Each end of a hub motor's drum is closed by a cover that also carries the wheel's bearing. One design must serve both ends: 24,000 a year.

Heights are from the joint face, outward positive:
- Drum: bore 103 mm, 4.3 mm deep; six M4 threads on a 112 mm circle, for M4 x 10 cap screws.
- Bearing: 35 mm outside, 10 or 11 mm wide, outer face at 17.5 mm. Its outer ring turns with the cover under 1,470 N radial load, and must be stopped from moving outward.
- The fork's face is at 26.5 mm.
- Inside, standing parts reach 6.5 mm out to radius 43 mm, and 8 mm between radii 27 and 33 mm. At the 11 mm wide bearing only the shim against its inner ring reaches 6.5 mm; the other parts there stop at 6 mm. A 94 mm rotor reaches -1 mm.
- IP54 at the joint, outdoors; the hub may reach 90 °C.

A3​80 die casting gives the thin dished shape, and turning adds the fits. The bearing seat is 34.98 mm, a light press for a turning outer ring. At 90 °C that press is gone, so retaining compound backs it. It is 10 mm long and takes either width; the wider bearing stands 1 mm out inside. A shoulder stops the ring, and a 1 mm lip with a 24 mm eye shields the seal.

The wall is 3 mm, with six ribs 2.5 mm high between bearing boss and rim. Even under a rib, about 1.4 mm remains over the tallest standing part.

The 102.96 mm spigot centres the cover, so the screws don't carry the wheel load. Its groove, 100.6 mm in diameter, squeezes a 1.5 mm O-ring to 1.2 mm, or 20 %. The spigot's inside clears the rotor by at least 1.3 mm. Spot faces leave 2 mm under the screw heads, so 8 mm of thread engages.

The part in build123d (millimetres):

```python
"""Cover."""

from build123d import *

lead_in = 0.5  # chamfer on spigots, bores and seats
shell_w = 52
screw_count, screw_circle = 6, 112
screw_hole_d = 4.5
spigot_d, spigot_l, spigot_play, spigot_wall = 103, 4, 0.04, 3
flange_d, flange_t = 119, 2.5
cone_foot_d, cone_top_d, cone_top_h = 111, 86, 14.5
boss_d, boss_top_d, boss_foot_h, boss_h = 43.5, 41.5, 15.7, 19
boss_step_d, boss_step_h = 46, 0.3
eye_d, eye_t = 24, 1
spot_d, spot_h = 8.5, 2
cover_wall = 3
rib_count, rib_t, rib_h, rib_blend = 6, 2.5, 2.5, 0.8
o_groove_d = 100.6
o_groove_w = 2
o_groove_land = 0.8
free_bearing = (15, 35, 11, 20.5)  # 6202-2RS
bearing_face_z, bearing_seat_l = 43.5, 10
seal_d = 31
seat_press = 0.02
shell_face_z = shell_w / 2
bearing_face_h = bearing_face_z - shell_face_z
ON_BASE = (Align.CENTER, Align.CENTER, Align.MIN)
HANGING = (Align.CENTER, Align.CENTER, Align.MAX)


def cover_outside():
    """The cover's turned outside, from the eye to the edge of the joint face."""
    return [(eye_d / 2, boss_h), (boss_top_d / 2, boss_h), (boss_d / 2, boss_h - (boss_d - boss_top_d) / 2), (boss_d / 2, boss_foot_h), (boss_step_d / 2 - boss_step_h, boss_foot_h), (boss_step_d / 2, boss_foot_h - boss_step_h),
            (cone_top_d / 2, cone_top_h), (cone_foot_d / 2, flange_t), (flange_d / 2 - 0.3, flange_t), (flange_d / 2, flange_t - 0.3), (flange_d / 2, 0)]


def cover_inside():
    """The cover's cast inside, from the end of the bearing boss out to the end of the spigot."""
    boss_r, boss_end_h = free_bearing[1] / 2 + cover_wall, bearing_face_h - bearing_seat_l
    inside_r, corner_r = spigot_d / 2 - spigot_wall, cone_top_d / 2 - 1.5
    under_face_h = boss_foot_h - boss_step_h - cover_wall
    return [(boss_r, boss_end_h), (boss_r + 0.4, under_face_h - 1.2), (boss_r + 1.6, under_face_h), (corner_r, cone_top_h - cover_wall),
            (inside_r - lead_in, cone_top_h - cover_wall - (inside_r - lead_in - corner_r)), (inside_r, -spigot_l)]


def make_cover_rib():
    """One rib under the cover's face, on +x; it follows the face's slope and flares at its root."""
    (start_r, root_h), (end_r, end_h) = cover_inside()[2:4]
    way = Vector(end_r - start_r, 0, end_h - root_h).normalized()
    half = [(rib_t / 2 - 0.2, -rib_h), (rib_t / 2, -rib_blend), (rib_t / 2 + rib_blend / 3, -rib_blend / 3), (rib_t / 2 + 2 * rib_blend, 0.3)]
    with BuildPart() as rib:
        with BuildSketch(Plane(Vector(start_r, 0, root_h) - 2.5 * way, x_dir=(0, 1, 0), z_dir=way)):
            Polygon(*half, *[(-y, h) for y, h in reversed(half)], align=None)
        extrude(amount=end_r - start_r + 5.4)
    return rib.part


seat_r, spigot_r, groove_r = (free_bearing[1] - seat_press) / 2, (spigot_d - spigot_play) / 2, o_groove_d / 2
boss_end_h, groove_h = bearing_face_h - bearing_seat_l, -o_groove_land
rib = make_cover_rib()
with BuildPart() as cover:
    with BuildSketch(Plane.XZ):
        Polygon(*cover_outside(),
                (spigot_r, 0), (spigot_r, groove_h), (groove_r, groove_h), (groove_r, groove_h - o_groove_w), (spigot_r, groove_h - o_groove_w), (spigot_r, lead_in - spigot_l), (spigot_r - lead_in, -spigot_l),
                *reversed(cover_inside()),
                (seat_r + lead_in, boss_end_h), (seat_r, boss_end_h + lead_in), (seat_r, bearing_face_h), (seal_d / 2, bearing_face_h), (seal_d / 2 - lead_in, boss_h - eye_t), (eye_d / 2, boss_h - eye_t), align=None)
    revolve(axis=Axis.Z)
    with PolarLocations(0, rib_count, 180 / rib_count):
        add(rib)
    with Locations((0, 0, spot_h)), PolarLocations(screw_circle / 2, screw_count):
        Cylinder(spot_d / 2, boss_h, align=ON_BASE, mode=Mode.SUBTRACT)
        Cylinder(screw_hole_d / 2, spot_h, align=HANGING, mode=Mode.SUBTRACT)

result = cover.part
```
